Fingers and slag must be kept from the pinion that drives a turntable. Design the upright guard round it, 60 a year. A lid and a floor will be added.

Datum: pinion axis; height 0 is the frame deck's underside. The table's axis is at x -368.5, y -120.

- **Pinion:** 110 over the teeth, heights 36 to 96, end washer to 97.
- **Deck:** its edge is at x -68.5, with M8 threads at y ±85, height 10.
- **Pan:** 700 across, round the table's axis, heights 31 to 100. Its floor has a tongue, 128 wide, under the pinion.
- **Below:** a gearbox neck, 124 across, ends at -5.
- **Above:** clamping bolts sweep past at 114; the lid takes 2.
- **Grease:** an 8 mm nozzle enters from +x at height 75.

The guard comes off toward +x with the pinion in place.

The guard has to surround the pinion yet pull off sideways, so it is a U: a half-round front, two straight legs and two ears that bolt to the deck's edge. One strip of 2 mm DC01 makes it, laser cut flat, rolled, bent and painted.

The inside is 132 wide. That clears the teeth by 11 and the pan's tongue by 2 on each side.

It stands from -2 to 100. The lower edge stays 3 above the gearbox neck. The upper edge is 3 above the end washer, and with its lid on, 12 remains under the clamping bolts.

The pan crosses only the leg at -y, because the pinion sits off the table's centre line. There the leg and its ear are cut down to 30 high from x -20 back, which passes 3 under the pan. The other leg keeps its full height.

The ears are 30 wide with 9 mm holes. An 8.2 hole in the front takes the nozzle.

The part in CadQuery (millimetres):

```python
"""Pinion guard. A strip rolled round the pinion, cut away where the pan passes. Here height 0 is its lower edge, 2 below the deck's underside"""

from math import sqrt
import cadquery as cq

TABLE_T = 30
TABLE_TOP = 600
TABLE_Z = TABLE_TOP - TABLE_T
SPACER_T = 25
RING_H = 50
RING_STEP = 10
GEAR_M = 5
RING_TEETH = 135
PINION_TEETH = 20
SEAT_TOP = TABLE_Z - SPACER_T - RING_H - RING_STEP
PLATE_T = 20
FRAME_L = 600
SEAT_T = 25
DECK_Z = SEAT_TOP - SEAT_T - PLATE_T
GUARD_R = 68
GUARD_Z = 438
GUARD_H = 102
GUARD_EAR = 30
GUARD_T = 2
GUARD_NOTCH = (-20, 30)
GUARD_BOLTS = 170
NOZZLE_HOLE = 8.2
NOZZLE_Z = 77
MESH = GEAR_M * (RING_TEETH + PINION_TEETH) / 2
OUT_Y = 120
OUT_X = sqrt(MESH**2 - OUT_Y**2)
CLEAR = {3: 3.4, 4: 4.5, 5: 5.5, 6: 6.6, 8: 9, 10: 11, 12: 13.5, 16: 17.5}


def both(size):
    return (-size / 2, size / 2)


GUARD_HOLES = [(FRAME_L / 2, OUT_Y + y, PLATE_T / 2) for y in both(GUARD_BOLTS)]

back = FRAME_L / 2 - OUT_X
inner = GUARD_R - GUARD_T

guard = (
    cq.Workplane("XY")
    .moveTo(0, GUARD_R)
    .threePointArc((GUARD_R, 0), (0, -GUARD_R))
    .lineTo(0, -inner)
    .threePointArc((inner, 0), (0, inner))
    .close()
    .extrude(GUARD_H)
)

leg = (
    cq.Workplane("XY")
    .polyline([
        (0, GUARD_R),
        (back + GUARD_T, GUARD_R),
        (back + GUARD_T, GUARD_R + GUARD_EAR),
        (back, GUARD_R + GUARD_EAR),
        (back, inner),
        (0, inner),
    ])
    .close()
    .extrude(GUARD_H)
    .edges(cq.selectors.NearestToPointSelector((back + GUARD_T, GUARD_R, GUARD_H / 2)))
    .fillet(GUARD_T)
    .edges(cq.selectors.NearestToPointSelector((back, inner, GUARD_H / 2)))
    .fillet(2 * GUARD_T)
)
guard = guard.union(leg).union(leg.mirror("XZ"))

notch = (
    cq.Workplane("XY")
    .box(GUARD_NOTCH[0] - back, GUARD_R + GUARD_EAR, GUARD_H - GUARD_NOTCH[1], centered=False)
    .translate((back, -GUARD_R - GUARD_EAR, GUARD_NOTCH[1]))
)
bolts = (
    cq.Workplane("YZ", origin=(back, 0, 0))
    .pushPoints([(y - OUT_Y, z + DECK_Z - GUARD_Z) for x, y, z in GUARD_HOLES])
    .circle(CLEAR[8] / 2)
    .extrude(GUARD_T)
)
nozzle = cq.Workplane("YZ").center(0, NOZZLE_Z).circle(NOZZLE_HOLE / 2).extrude(GUARD_R)

result = guard.cut(notch).cut(bolts).cut(nozzle)
```
